This is the air grille on the front of a power module, 4,000 a year. About 175 m³/h enters through it, and no finger may pass. It must come off by hand, without tools, to bare screws behind it.

Datum is the case's front rim, at mid-height and the middle of the grille's place. The case is 86.5 high. Between its left edge and the display housing there is 353.5. A rack door closes 38 ahead of the rim. A steel plate 1.2 thick lies 1.0 behind the rim. It has six windows, 12.6 wide and 4 high, at x = -124, -18 and 123; their outer edges are 32.5 above and below the middle. The air passes the plate through 74 upright slots, 6 wide and 20 high, in two rows; between the rows the plate is solid, to 5.5 above and below the middle. Paint may add 0.2 to the stack.

People lean on the grille with a flat hand, so it must not cave in. Leave a flat place for a 38 x 16 badge near the left end. The material must be self-extinguishing.

Slats, ribs and catches in one piece call for moulding, in flame-retardant ABS. The shell is 353 x 86.5 and 25 deep, with 2.5 walls and 1° of draft.

Ten slots, 4 high at 7.6 pitch, keep fingers out. Less ribs and badge land they leave about 127 cm², so the air enters at 3.8 m/s. Nine ribs at 35.2 pitch tie the slats together. Each has a prop that ends 0.3 short of the steel plate, so a leaning hand is soon carried by steel.

Six hooks, 12 wide and 1.6 thick, catch behind the plate. To pass, each bends 0.8 over about 25 mm: 1.5 x 1.6 x 0.8 / 25² = 0.3% strain, which is low for ABS. Sloped barbs let go at a pull. The hooks stand at the edge of the top and bottom slots, so the tool reaches their barbs through the slots and needs no slides.

The model, in CadQuery:

```python
"""Module bezel."""

import math
import cadquery as cq

BEZEL_DEPTH = 25
CASE_H, CASE_T, SLOTS = 86.5, 1.0, 10  # IEC 60297 bay of 2U
PLATE_T = 1.2  # the steel plate behind the rim
PAINT_PLAY = 0.2  # where painted sheets are stacked
WALL, DRAFT, EDGE_R = 2.5, 1, 3
CORNER_R, ROOT_R = 1.25, 0.8  # inside the mouldings
SLAT_PITCH, SLAT_GAP, SLAT_MARGIN = 7.6, 4, 7
RIB_PITCH, RIB_T = 35.2, 1.5
RIB_H, RIB_DRAFT, SLAT_DEPTH = 7.5, 0.6, 4.2
PROP_W, PROP_PLAY = 10, 0.3  # one on each rib
BADGE, BADGE_X = (41, 18.8), 37.5
MODULE_BEZEL_W = 353
MODULE_HOOKS = (-124, -18, 123)
HOOK_W, HOOK_T, HOOK_BARB, HOOK_LAND, HOOK_TIP, HOOK_LEAN = 12, 1.6, 0.8, 0.5, 3.5, 0.3
HOOK_RAMP = 0.5  # the barb's back takes up the tolerances, and lets go at a firm pull

root = BEZEL_DEPTH - WALL
crest = root - RIB_H


def facing_back(z):
    """A workplane at height z that looks out of the open back."""
    return cq.Workplane(cq.Plane(origin=(0, 0, z), xDir=(1, 0, 0), normal=(0, 0, -1)))


def fascia(wide, high, ribs):
    """A moulded shell, open at the back, with upright ribs behind its face."""
    cavity = (
        cq.Workplane("XY")
        .rect(wide - 2 * WALL, high - 2 * WALL)
        .extrude(root, taper=DRAFT)
    )
    uprights = (
        facing_back(root)
        .pushPoints([(x, 0) for x in ribs])
        .rect(RIB_T, high - WALL)
        .extrude(RIB_H, taper=RIB_DRAFT)
    )
    skin = (
        cq.Workplane("XY")
        .rect(wide, high)
        .extrude(BEZEL_DEPTH, taper=DRAFT)
        .edges("not <Z")
        .fillet(EDGE_R)
        .cut(cavity)
        .union(uprights)
    )
    # all edges inside the shell, but for the long ones on the crests of the ribs
    x, y = wide / 2 - WALL, high / 2 - WALL
    return (
        skin.edges(cq.selectors.BoxSelector((-x, -y, 0.1), (x, y, root + 0.1)))
        .filter(lambda e: abs(e.Center().z - crest) > 0.01 or e.Length() < RIB_T)
        .fillet(ROOT_R)
    )


def snap_arm():
    """Its barb catches behind the front plate, and is moulded through a slot"""
    # The hooks stand at the inner edge of a bezel's top and bottom slots, and lean outward by their draft.
    edge = (SLOTS - 1) / 2 * SLAT_PITCH - SLAT_GAP / 2
    line = edge + HOOK_LEAN
    catch = -CASE_T - PLATE_T - PAINT_PLAY
    foot = edge - HOOK_T - 2 * ROOT_R
    draft = facing_back(root).rect(HOOK_W, 2 * CASE_H).extrude(2 * root, taper=DRAFT)
    return (
        cq.Workplane("YZ", origin=(-HOOK_W / 2, 0, 0))
        .polyline([
            (edge, root + ROOT_R),
            (foot, root + ROOT_R),
            (foot, root),
            (edge - HOOK_T, root),
            (line - HOOK_T, catch - HOOK_TIP),
            (line - HOOK_LAND, catch - HOOK_TIP),
            (line + HOOK_BARB, catch - HOOK_RAMP - HOOK_LAND),
            (line + HOOK_BARB, catch - HOOK_RAMP),
            (line, catch),
            (edge, root),
        ])
        .close()
        .extrude(HOOK_W)
        .edges(cq.selectors.NearestToPointSelector((0, edge - HOOK_T, root)))
        .fillet(ROOT_R)
        .intersect(draft)
    )


def bezel_slots(wide):
    """The room between the slats; it ends in the ribs with round corners."""
    floor = BEZEL_DEPTH - SLAT_DEPTH
    # land for the badge
    badge = (
        cq.Workplane("XY", origin=(BADGE_X - wide / 2, 0, floor - 1))
        .rect(*BADGE)
        .extrude(SLAT_DEPTH + 2)
    )
    return (
        cq.Workplane("XY", origin=(0, 0, floor))
        .rarray(1, SLAT_PITCH, 1, SLOTS)
        .rect(wide - 2 * SLAT_MARGIN, SLAT_GAP)
        .extrude(SLAT_DEPTH)
        .cut(badge)
        .edges("|Z")
        .fillet(CORNER_R)
        .edges("<Z")
        .fillet(ROOT_R)
    )


wide = MODULE_BEZEL_W
hooks = MODULE_HOOKS

ribs = [k * RIB_PITCH - wide / 2 for k in range(1, int((wide - SLAT_MARGIN) / RIB_PITCH) + 1)]

# props pass a push on to the front plate
props = (
    facing_back(crest)
    .pushPoints([(x, 0) for x in ribs])
    .rect(RIB_T - 2 * RIB_H * math.tan(math.radians(RIB_DRAFT)), PROP_W)
    .extrude(crest + CASE_T - PROP_PLAY, taper=RIB_DRAFT)
)

grille = fascia(wide, CASE_H, ribs).union(props).cut(bezel_slots(wide))

arm = snap_arm()
for x in hooks:
    for angle in (0, 180):
        grille = grille.union(arm.rotate((0, 0, 0), (0, 0, 1), angle).translate((x, 0, 0)))

result = grille
```
